At the tip of an automatic screwdriver, one M3 pan head screw (head 5.6 mm across, 2.4 mm high) is to be held by suction, 0.5 bar below the room, and kept straight while the bit turns it. The piece screws into a tube 8 mm across that brings the suction and has an M6 × 0.5 thread 9 mm deep; measured down from that tube's end face, the 3 mm round bit ends at 20.4 mm and must stand 1.4 mm deep in the screw's recess. It is pressed on the work with up to 6.5 N, the bit rubs in it at 1,000 rpm, and it is changed when the screw size changes; 150 a year, plus spares.

The screw needs a seat for its head and a bit held in line behind it. Both are finished in one chucking, so they share an axis.

The tip lies 22 mm below the tube. The seat is 5.7 mm wide and 2.4 mm deep, 0.1 mm wider than the head. The head's dome seals on the edge of a 4.8 mm throat, where suction pulls with 0.9 N.

Just above, a 3.05 mm bore 6.5 mm long guides the bit. Its clearance alone would pass air through only 0.24 mm². Four 1.2 mm holes, which break into the guide's wall, add about 3.5 mm². Above the guide the bore opens to 3.8 mm.

The bit would wear a soft guide, so the steel is 420, hardened to 48 HRC, with the guide and the seat ground afterwards in one chucking. The M6 × 0.5 end is 7 mm long, with a relief at its root, so the shoulder seats squarely on the tube. The turning bit drags the nozzle the way that unscrews it, and on a smooth, round outside no spanner could tighten or free it. So it has two flats, 7 mm across and 5 mm long, just below the shoulder. The tube is round too and free to turn, so soft-jawed pliers must hold it against the spanner.

CAD program (CadQuery, mm):

```python
"""Nozzle. Changed with the screw's size. It guides the bit just behind the seat, so that the two hold the screw in line.

z points up: the tube's end face lies at z = -138, and the nozzle's tip at z = -160.
"""

import cadquery as cq

FIT = 0.04
LEAD_IN = 0.5
NOZZLE_TIP = -160
NOZZLE_D = 8
NOZZLE_LENGTH = 22
NOZZLE_THREAD = (6, 0.5, 7)
HEAD_SEAT, NOZZLE_THROAT, BIT_GUIDE, NOZZLE_BORE = (5.7, 2.4), (4.8, 4.5), (3.05, 11), 3.8  # bore, and depth from the tip
AIR_WAYS = (1.2, 1.75, 12.5)
FLATS = (7, 5)  # for a spanner, just below the shoulder: width across, and length

SUCTION_END = NOZZLE_TIP + NOZZLE_LENGTH


def nozzle_profile():
    tip, outside, (screw, _, length) = NOZZLE_TIP, (NOZZLE_D - FIT) / 2, NOZZLE_THREAD
    (seat, low), (mouth, middle), (guide, high) = ((size / 2, tip + depth) for size, depth in (HEAD_SEAT, NOZZLE_THROAT, BIT_GUIDE))
    relief, top = screw / 2 - 0.35, SUCTION_END + length
    return [
        (seat, tip + LEAD_IN), (seat + LEAD_IN, tip),
        (outside, tip), (outside, SUCTION_END),
        (relief, SUCTION_END), (relief, SUCTION_END + 1.5),
        (screw / 2, SUCTION_END + 1.5), (screw / 2, top - 0.4), (screw / 2 - 0.4, top),
        (NOZZLE_BORE / 2, top), (NOZZLE_BORE / 2, high),
        (guide, high), (guide, middle),
        (mouth, middle), (mouth, low), (seat, low),
    ]


nozzle = cq.Workplane("XZ").polyline(nozzle_profile()).close().revolve(360, (0, 0), (0, 1))

air_ways = (
    cq.Workplane("XY", origin=(0, 0, NOZZLE_TIP))
    .polarArray(AIR_WAYS[1], 45, 360, 4)
    .circle(AIR_WAYS[0] / 2)
    .extrude(AIR_WAYS[2])
)

flats = (
    cq.Workplane("XY", origin=(0, 0, SUCTION_END - FLATS[1] / 2))
    .pushPoints([(side * (FLATS[0] + NOZZLE_D) / 2, 0) for side in (-1, 1)])
    .box(NOZZLE_D, NOZZLE_D, FLATS[1])
)

result = nozzle.cut(air_ways).cut(flats)
```
